We need a soft ring for the rollers that push magnet wire and thin PTFE sleeve. The same ring goes on two kinds of seat, each 8 mm in diameter. One is a steel hub, 9 mm long between shoulders; the ring goes on over the smaller shoulder, which is 10.5 mm in diameter. The other is a pair of ball bearings, together 8 mm long. It has to stay on by its own grip, without glue, and be changed by hand.

Two rings run against each other on axes 15 mm apart, with 0.6 mm wire between them and a spring load of 15 N; one axis can give way. A third runs against a steel roller of 15 mm, at 4 N. The surface must not mark enamel or flatten the sleeve. Speed at the rim is up to 200 mm/s, indoors.

Each machine carries three in use and five spares, so we need 1,600 a year.

Silicone grips enamel without marking it, and it stretches enough to hold itself on its seat. A plain ring is all that the job needs, so I cut it from thick-walled tube, with no mould.

The bore is 7, on a seat of 8. That stretches the ring by 14 percent, which gives the grip, yet fingers can still work it off. To pass the hub's shoulder of 10.5 the bore must stretch by 50 percent for a moment; silicone bears several times that before it tears.

The outside is 15 as cut. Silicone keeps its volume, so on the seat it grows to √(15² - 7² + 8²) = 15.5. Two such rings on axes 15 apart touch even without wire, and the sprung axis takes up the rest. The wall of 4 mm lets 0.6 mm wire sink in a little, so that it is held over a wider area.

The length is 9, to fill the hub between its shoulders. On the bearings it stands over by 1 mm in all, which does no harm.

CAD program (build123d, mm):

```python
"""Tyre."""

from build123d import *

UP = (0, 0, 1)
ORIGIN = (0, 0, 0)
CUT = Mode.SUBTRACT
TYRE_D = 15
TYRE_BORE = 7
TYRE_H = 9


def boss(at, way, d, length, mode=Mode.ADD):
    with BuildSketch(Plane(at, z_dir=way), mode=Mode.PRIVATE) as sketch:
        Circle(d / 2)
    extrude(sketch.sketch, length, mode=mode)


bore = TYRE_BORE
outside = TYRE_D
height = TYRE_H

with BuildPart() as p:
    boss(ORIGIN, UP, outside, height)
    boss(ORIGIN, UP, bore, height, CUT)

result = p.part
```
